A powered brace pushes the calf forward through a soft cuff, with 83 N at most, shared by its two sides. The cuff opens behind.

From the right side a flap of loop-faced belt, 30 mm wide, comes round the back of the calf and must be fastened to the left side. At the tightest setting the flap ends 14 mm short of the left pivot. Round the back it is 144 mm from pivot to pivot. The wearer must be able to let the flap out by at least 75 mm, and open it with one hand.

You design the piece that the flap closes on. At the left pivot it hangs on two spacers, 4.5 mm in diameter, 9.2 mm above and below the pivot's axis. It lies inside the flap, next to the calf, and there is room for 1 mm of thickness. In front of the pivot it should fade out without a hard edge.

Hook tape answers the flap's loop face directly: it adjusts anywhere, peels off with one hand and needs no buckle against the calf. It is 1 mm thick and 30 mm wide, to match the flap, and it is die-cut.

The length comes from the adjustment. The strap runs from the left pivot round the back to 10 mm short of the right one, so the tightest setting overlaps by 120 mm. Let out by 90 mm, 30 × 30 mm still holds. At 42 N that is about 0.05 MPa in shear, which I want tested with worn and muddy tape.

Two 4.5 mm holes, 18.4 mm apart, hang on the spacers. Between and beside them 21 mm of width remains, so the tape sees 2 MPa. In front of the pivot it goes on for 40 mm and tapers over the last 22 mm from 30 to 14 mm wide, so that its end is not felt. Altogether it is about 173 mm long.

The model, in build123d:

```python
"""Calf strap."""

import math
from build123d import *

def polar(radius, angle, about=(0, 0)):
    return about[0] + radius * math.cos(math.radians(angle)), about[1] + radius * math.sin(math.radians(angle))


CUFF_SCREWS = [(0, 9.2), (0, -9.2)]
CUFF_HALF = 54.6
CUFF_FRONT = 51
CUFF_REAR = 45
CUFF_T = 3
CUFF_SPLIT = 35
BELT_T, BELT_W, BELT_FLAT, BELT_TAIL = 1, 30, 5.5, 10  # thickness and width of flap and strap, the flats between the strap's bends, and how far short of the right pivot it ends
TONGUE_FRONT = 40
TONGUE_TIP = (22, 14)
CUFF_SPACER = (2.7, 4.5, 6)


def outline(corners, plane=Plane.XY):
    """A face through corners (x, y), or (x, y, radius) where one is rounded; (x, y, None) is a point on an arc between its neighbours."""
    edges, marks = [], []
    for k, corner in enumerate(corners):
        p = Vector(*corner[:2])
        if len(corner) < 3 or not corner[2]:
            marks.append((p, len(corner) > 2 and corner[2] is None))
            continue
        a, b = ((Vector(*corners[(k + step) % len(corners)][:2]) - p).normalized() for step in (-1, 1))
        half = math.acos(a.dot(b)) / 2
        marks += [(p + a * (corner[2] / math.tan(half)), False), (p + (a + b).normalized() * (corner[2] / math.sin(half) - corner[2]), True), (p + b * (corner[2] / math.tan(half)), False)]
    for k, (p, on_arc) in enumerate(marks):
        q, next_on_arc = marks[(k + 1) % len(marks)]
        if on_arc:
            edges.append(Edge.make_three_point_arc(marks[k - 1][0], p, q))
        elif not next_on_arc and (q - p).length > 1e-6:
            edges.append(Edge.make_line(p, q))
    face = Face(Wire(edges))
    return plane * (face if face.normal_at().Z > 0 else -face)


def level(z):
    return Plane.XY.offset(z)


def run_length(step):
    return step[0] * abs(math.radians(step[1])) if step[1] else step[0]


def walk(path, s, offset=0):
    """The place and heading at s along a path, offset to its left."""
    x, y, heading = path[0]
    for k, (size, angle) in enumerate(path[1:], 2):
        length = run_length((size, angle))
        part = s if k == len(path) else min(s, length)
        if angle:
            way = math.copysign(90, angle)
            centre = polar(size, heading + way, (x, y))
            heading += angle * part / length
            x, y = polar(size, heading - way, centre)
        else:
            x, y = polar(part, heading, (x, y))
        s -= part
    return (*polar(offset, heading + 90, (x, y)), heading)


def path_length(path):
    return sum(map(run_length, path[1:]))


def strip(path, right, left, plane=Plane.XY):
    """The edge view of a strip that lies between two offsets of a path."""
    stations, s = [(0,)], 0
    for step in path[1:]:
        stations += [(s + run_length(step) / 2, None)] * bool(step[1]) + [(s := s + run_length(step),)]
    return outline([(*walk(path, s, offset)[:2], *arc) for offset, way in ((right, 1), (left, -1)) for s, *arc in stations[::way]], plane)


def wrapped(path, right, left, corners):
    """The strip along a path, trimmed square to its faces to an outline that is drawn in the flat (along the path, height)."""
    flat = outline(corners)
    box, faces = flat.bounding_box(), []
    for edge in flat.edges():
        count = max(4, int(edge.length / 1.5))
        points = [edge.position_at(k / count) for k in range(count + 1)]
        rails = [Edge.make_spline([Vector(*walk(path, p.X, offset)[:2], p.Y) for p in points], parameters=list(range(count + 1))) for offset in (right - 1, left + 1)]
        faces.append(Face.make_surface_from_curves(*rails))
    blank = Solid.extrude(strip(path, right, left, level(box.min.Y - 5)), (0, 0, box.size.Y + 10))
    return next(s for s in blank.split(Shell(faces), keep=Keep.ALL) if s.bounding_box().size.Z < box.size.Y + 1 and s.bounding_box().min.Z > box.min.Y - 1)


def through_strip(path, s, height, offset=0):
    """A plane on a strip: X along it, Y up, Z out of its right face."""
    x, y, heading = walk(path, s, offset)
    return Plane((x, y, height), x_dir=polar(1, heading), z_dir=polar(1, heading - 90))


def cuff_quarter(half, depth, flat=0):
    """The two arcs from the middle of the front or the rear to the side, where a flat lies before, between and after them."""
    s, c = math.sin(math.radians(CUFF_SPLIT)), math.cos(math.radians(CUFF_SPLIT))
    half, depth = half - flat * (0.5 + c), depth - flat * (0.5 + s)
    tight = (depth * s - half * (1 - c)) / (s + c - 1)
    return ((half - tight * (1 - s)) / s, CUFF_SPLIT), (tight, 90 - CUFF_SPLIT)


def belt_laps(inset, narrower=0):
    """Two laps inside the cuff's waist, from the right side backward, and how far along them the sides lie: left, right, left."""
    flat = (BELT_FLAT, 0)
    rear, front = (cuff_quarter(CUFF_HALF - inset - narrower, depth - inset + narrower, BELT_FLAT) for depth in (CUFF_REAR, CUFF_FRONT))
    lap = [step for wide, tight in (rear, front) for step in (flat, tight, flat, wide, flat, wide, flat, tight)]
    path = ((CUFF_HALF - inset - narrower, -BELT_FLAT / 2, 90), *lap, *lap)
    return path, [path_length(path[:1 + 8 * k]) + BELT_FLAT / 2 for k in (1, 2, 3)]


def stretch_of(path, start, end):
    steps = []
    for k, (size, angle) in enumerate(path[1:], 1):
        length = min(end, path_length(path[:k + 1])) - max(start, path_length(path[:k]))
        if length > 0:
            steps.append((size, math.degrees(length / size)) if angle else (length, 0))
    return walk(path, start), *steps


def tongue_blank(inset, behind=None, narrower=0):
    """The strap, or a shorter tongue that ends so far behind the left pivot: path, outline, and where the pivot lies along it."""
    path, (left, *_) = belt_laps(inset, narrower)
    start = left - behind if behind else BELT_TAIL + BELT_FLAT / 2
    tip = left + TONGUE_FRONT - start
    half = [(0.5, BELT_W / 2, 5), (tip - TONGUE_TIP[0], BELT_W / 2, 30), (tip - 0.5, TONGUE_TIP[1] / 2, 4)]
    return stretch_of(path, start, start + tip), half + [(s, -z, r) for s, z, r in half[::-1]], [left - start]


CALF_STRAP = tongue_blank(CUFF_T + 1.5 * BELT_T)


def belt_part(path, edge, bosses, thickness=BELT_T):
    with BuildPart() as belt:
        add(wrapped(path, -thickness / 2, thickness / 2, edge))
        for s in bosses:
            with Locations(through_strip(path, s, 0)), Locations(*CUFF_SCREWS):
                Cylinder(CUFF_SPACER[1] / 2, 3 * thickness, mode=Mode.SUBTRACT)
    return belt.part


result = belt_part(*CALF_STRAP)
```
